- Fixed partition between motor and fan in a handheld sander. Air must reach the fan's centre and must not leak back from its rim.
- Datum: the seats in the motor housing that stop the baffle from moving rearward; distances in mm.
- Housing inside: 66.5 x 72.5 with rounded corners. Screw bosses 8.4 across stand in the corners, 25 sideways and 29 up or down from the axis.
- Fan: 60 across, 21,000 rpm, blade ends 2.5 ahead of the datum, blades from 18 radius outward.
- Gear housing's spigot: a rim about 1.6 thick that ends 7 ahead and follows the housing's inside. It has a 30 wide gap at the top middle and 28 high gaps in both flanks, and is cut away round the screw bosses, within 6 of their centres. It is fitted last, with the fan and rotor already in the gear housing: the rotor, 37 across, passes through the baffle.
- Field coils: 14.5 behind, 39 across inside.
- Warm, dusty air; only air pressure loads the part. 4,000 a year.

With a seat behind and a rim in front, the baffle needs no screws: it can be trapped between them. Four legs, 5.5 mm long, reach forward from the plate to the spigot. They start 15.5 mm from the middle, just outside the 30 mm gap, so that all four meet metal. They also keep the plate 1 mm off the spinning blades.

The plate is 1.5 mm thick and follows the housing with about 0.35 mm of play, cut out round the four screw bosses. This small gap limits the air that leaks back.

A funnel on the rear side starts 39.8 mm wide, close to the coils' inside, and opens to 45.5 mm at the fan. It ends 2.5 mm short of the coils. Its narrow end lets the 37 mm rotor through with 1.4 mm to spare all round. Air from the rotor is led into the fan's eye, while the plate covers the outer part of the blades.

I mould it in PA6-GF30, which stays stiff in warm air. Plate, funnel and legs are all 1.5 to 1.8 mm thick, and the tapered funnel leaves the mould in a straight pull.

CAD program (OpenSCAD, mm):

```openscad
// Baffle. x runs rearward along the motor's axis; the brief's datum is at x = 65.5, the plate's rear face.

$fn = 360;
eps = 0.01;

RIM = [36, 39, 22, 25, 10];  // half width, half height, corner centre y and z, corner radius
CASE_X = 56;
CASE_SCREWS = [for (y = [-25, 25], z = [-29, 29]) [y, z]];
SPIGOT_GAP = 15;  // half the gap in the top of the gear case's spigot
BAFFLE_X = 64;
SIDES = [-1, 1];

w = RIM[0];
h = RIM[1];
r = RIM[4];
// radii of the crowned sides
flank = (pow(RIM[3], 2) / (w - RIM[2] - r) + w - RIM[2] + r) / 2;
top = (pow(RIM[2], 2) / (h - RIM[3] - r) + h - RIM[3] + r) / 2;

// A round boss or pin of diameter d at its root.
module peg(d, length, draft = 0) {
    cylinder(h = length, r1 = d / 2, r2 = d / 2 - length * tan(draft));
}

// The body's cross-section: four round corners joined by crowned sides.
module section(inset = 0) {
    offset(r = r - inset)
        intersection_for(s = SIDES)
            intersection() {
                translate([s * (w - flank), 0]) circle(flank - r);
                translate([0, s * (h - top)]) circle(top - r);
            }
}

// A leg that meets the end of the spigot's crowned top, narrowing by the draft angle.
module leg(height, draft) {
    d = height * tan(draft);
    e = eps * tan(draft);
    difference() {
        intersection() {
            translate([0, h - top, 0])
                cylinder(h = height, r1 = top - 3.2, r2 = top - 3.2 - d);
            translate([0, 40, 0])
                rotate([90, 0, 0])
                    linear_extrude(40)
                        polygon([
                            [SPIGOT_GAP + 0.5, 0],
                            [SPIGOT_GAP + 4.5, 0],
                            [SPIGOT_GAP + 4.5 - d, height],
                            [SPIGOT_GAP + 0.5 + d, height]
                        ]);
        }
        translate([0, h - top, -eps])
            cylinder(h = height + 2 * eps, r1 = top - 5 - e, r2 = top - 5 + d + e);
    }
}

module plate() {
    linear_extrude(1.5)
        difference() {
            section(3.1);
            for (p = CASE_SCREWS)
                hull() {
                    translate(p) circle(4.6);
                    translate(1.3 * p) circle(9.4);
                }
        }
}

module baffle() {
    difference() {
        union() {
            plate();
            translate([0, 0, 1.5]) peg(48, 12, 12);
        }
        translate([0, 0, -eps]) peg(45.5 + 2 * eps * tan(12), 14 + eps, 12);
    }
    for (s = SIDES, t = SIDES)
        mirror([s < 0 ? 1 : 0, 0, 0])
            mirror([0, t < 0 ? 1 : 0, 0])
                mirror([0, 0, 1])
                    leg(BAFFLE_X - CASE_X - 2.5, 1);
}

translate([BAFFLE_X, 0, 0])
    rotate([90, 0, 90])
        baffle();
```
